At the back of each robot shoulder, a lead crosses an aluminium bracket in plain view. Design what hides and protects it.

Datum: the shoulder's fore-and-aft axis, where it meets the bracket's flat rear face. One direction matters, from there toward the robot's body.

- A well 36 mm across, with screw heads in it, is open round the axis.
- The lead comes out of a 7 mm hole 47.5 mm toward the body, rises up to 10 mm off the face and dips into the well. It must not be squeezed.
- The face ends 50.5 mm toward the body.
- M3 threads lie 27 mm above and below the axis.
- The arm swings overhead, so visitors and furniture may brush against it.
- It comes off whenever the arm is unbolted.
- 200 are made a year, and the same part must suit left and right.

Two openings 47.5 mm apart set the outline: a 66 mm circle over the well, narrowing to a blunt tail over the cable hole. The tail ends 53 mm out and overhangs the face's edge by 2.5 mm. Otherwise its wall would stand on the hole, which reaches to 51 mm.

I sinter it in PA12 and paint it. The shell is 17 mm high with a 2 mm roof, so 15 mm are free inside, 5 mm more than the lead needs. The upper edge is rounded by 3 mm, so that it slides off whatever it brushes.

Two M3 screws hold it. Their bosses are 18 mm rounds that merge into the side wall, which keeps them clear of the lead's path down the middle. The heads sit in wells on 3 mm floors and don't catch on clothing. The shape is the same above and below the axis, so turned half round it fits the other shoulder.

CAD program (CadQuery, mm):

```python
"""Shoulder lid. Covers the cable behind the shoulder bracket."""

import math
import cadquery as cq

CLEAR = {2: 2.4, 2.5: 2.9, 3: 3.4, 4: 4.5, 5: 5.5, 6: 6.6, 8: 9}
COUNTERBORE = {2.5: 5, 3: 6.5, 4: 8, 5: 10, 6: 11}
STUD_FLOOR = 3


def belt(*wheels):
    """An outline that runs anticlockwise round circles (u, v, radius)."""
    runs = []
    for (u, v, r), (p, q, s) in zip(wheels, (*wheels[1:], wheels[0])):
        angle = math.atan2(q - v, p - u) - math.acos((r - s) / math.hypot(p - u, q - v))
        c, d = math.cos(angle), math.sin(angle)
        runs.append((angle, (u + r * c, v + r * d), (p + s * c, q + s * d)))
    outline = cq.Workplane("XY").moveTo(*runs[-1][2])
    for (u, v, r), (a, _, _), (b, end, onward) in zip(wheels, (runs[-1], *runs), runs):
        middle = a + ((b - a) % math.tau) / 2
        outline = outline.threePointArc((u + r * math.cos(middle), v + r * math.sin(middle)), end).lineTo(*onward)
    return outline.close()


studs = [(0, 27), (0, -27)]

part = belt((0, 0, 33), (-47, 14, 6), (-47, -14, 6)).extrude(17).faces(">Z").edges().fillet(3)

bosses = cq.Workplane("XY").pushPoints([(0, 30), (0, -30)]).circle(18 / 2).extrude(15)
cavity = belt((0, 0, 31), (-47, 13, 4.5), (-47, -13, 4.5)).extrude(15).cut(bosses)

result = (
    part.cut(cavity)
    .copyWorkplane(cq.Workplane("XY", origin=(0, 0, 17)))
    .pushPoints(studs)
    .cboreHole(CLEAR[3], COUNTERBORE[3], 17 - STUD_FLOOR)
)
```
